- Carries a model bird up and down through 14 mm inside a thin mast, sets its heading, and must keep hold of it when someone lifts the whole 350 g product by the bird.
- Datum: the horizontal axis where a connecting rod drives this part, on the mast's centre line, at the bottom of the stroke.
- Guide: tube with a 1.2 mm bore, from 21.5 to 192 mm above the datum.
- Connecting rod: 1.05 mm eye, 4 mm long, starting 2.65 mm from the centre line on the tail side. A push-on sleeve 3 mm long follows it after 0.15 mm.
- Bird: blind socket 1.05 mm in diameter, from 200.5 to 208.5 mm above the datum. An M2 screw enters from the head side at 204.5 mm. The bird must be adjustable 1 mm up or down.
- Load 0.5 N; 11 N stalled, 13 mm off-centre with a wing held.
- 600 a year.

One piece of 1 mm spring wire does the lifting, the steering and the holding. It slides in the 1.2 mm bore with 0.1 mm all round, and stainless needs no plating that could wear.

The lower end is bent at 2 mm radius into a foot reaching 10.5 mm from the centre line. The bend ends before the connecting rod begins, and 0.7 mm of wire shows beyond the sleeve.

The upright is 207.5 mm tall. That stops 1 mm short of the socket's end, so the bird can be set 1 mm lower. On the head side a flat is ground 0.25 mm deep and 4 mm long: the 2 mm screw plus 1 mm each way. It fixes the heading, and the millimetre of rod left above it catches the screw when the product hangs from the bird.

A stall bends the foot at 11 × 4.65 / 0.098 = 520 MPa. A held wing could reach 11 × 13 / 0.098 = 1,460 MPa; to be tested.

The part in OpenSCAD (millimetres):

```openscad
// Push rod.

$fn = 96;
eps = 0.01;

FINE_EDGE = 0.2;
SET_SCREW_D = 2;
CRANK_Z = 18;
THROW = 7;
CONROD_L = 33; // the connecting rod keeps the push rod's foot close under the tube
FOOT_Z = CRANK_Z - THROW + CONROD_L;
// the push rod's bent foot
ROD_D = 1;
ROD_BEND_R = 2;
ROD_FOOT = 10.5;
HINGE_Z = 258.5;
BODY_W = 18;
BODY_ROWS = [
    [-38, 11, -7.5, -4.5, 1], // tail
    [-34, 11.5, -7.5, -3.5, 1.2],
    [-24, 8, -8, -0.5, 1.6],
    [-19, 10.5, -10, 3.5, 3],
    [-13, 15, -12, 8.5, 5],
    [-5, BODY_W, -14, 10.5, 6],
    [6, BODY_W, -14, 10, 6],
    [17, 15, -11.5, 8, 5.5], // breast
    [27, 9.5, -5.5, 6, 4],
    [37, 6, -0.5, 6.5, 2.4], // neck
    [48, 5.5, 2.5, 8.5, 2],
    [57, 5.5, 4, 10.5, 2],
    [64, 8, 4, 14, 2.6], // head
    [71, 8, 5, 14, 2.6],
    [78, 5.5, 8, 13.5, 1.8], // bill
    [90, 4, 11, 13.5, 1],
];
BELLY_Z = min([for (row = BODY_ROWS) row[2]]);
COLLAR_L = 8;
ROD_SCREW_Z = -10;
ROD_FLAT = 0.25;
ROD_TRIM = 1;
ROD_FLAT_L = SET_SCREW_D + 2 * ROD_TRIM;
ROD_TIP = BELLY_Z + COLLAR_L - ROD_TRIM;
ROD_L = HINGE_Z + ROD_TIP - FOOT_Z;
ROD_FLAT_Z = HINGE_Z + ROD_SCREW_Z - FOOT_Z;

// straight length of wire along +z, chamfered at its far end
module leg(length, diameter, end_chamfer) {
    r = diameter / 2;
    rotate_extrude()
        polygon([
            [0, -eps],
            [r, -eps],
            [r, length - end_chamfer],
            [r - end_chamfer, length],
            [0, length],
        ]);
}

module bent() {
    // foot
    translate([0, -ROD_BEND_R, 0])
        rotate([90, 0, 0])
            leg(ROD_FOOT - ROD_BEND_R, ROD_D, FINE_EDGE);
    // bend
    translate([0, -ROD_BEND_R, ROD_BEND_R])
        rotate([0, 90, 0])
            rotate_extrude(angle = 90)
                translate([ROD_BEND_R, 0])
                    circle(d = ROD_D);
    // upright
    translate([0, 0, ROD_BEND_R])
        leg(ROD_L - ROD_BEND_R, ROD_D, FINE_EDGE);
}

difference() {
    bent();
    translate([0, ROD_D / 2, ROD_FLAT_Z])
        cube([ROD_D, 2 * ROD_FLAT, ROD_FLAT_L], center = true);
}
```
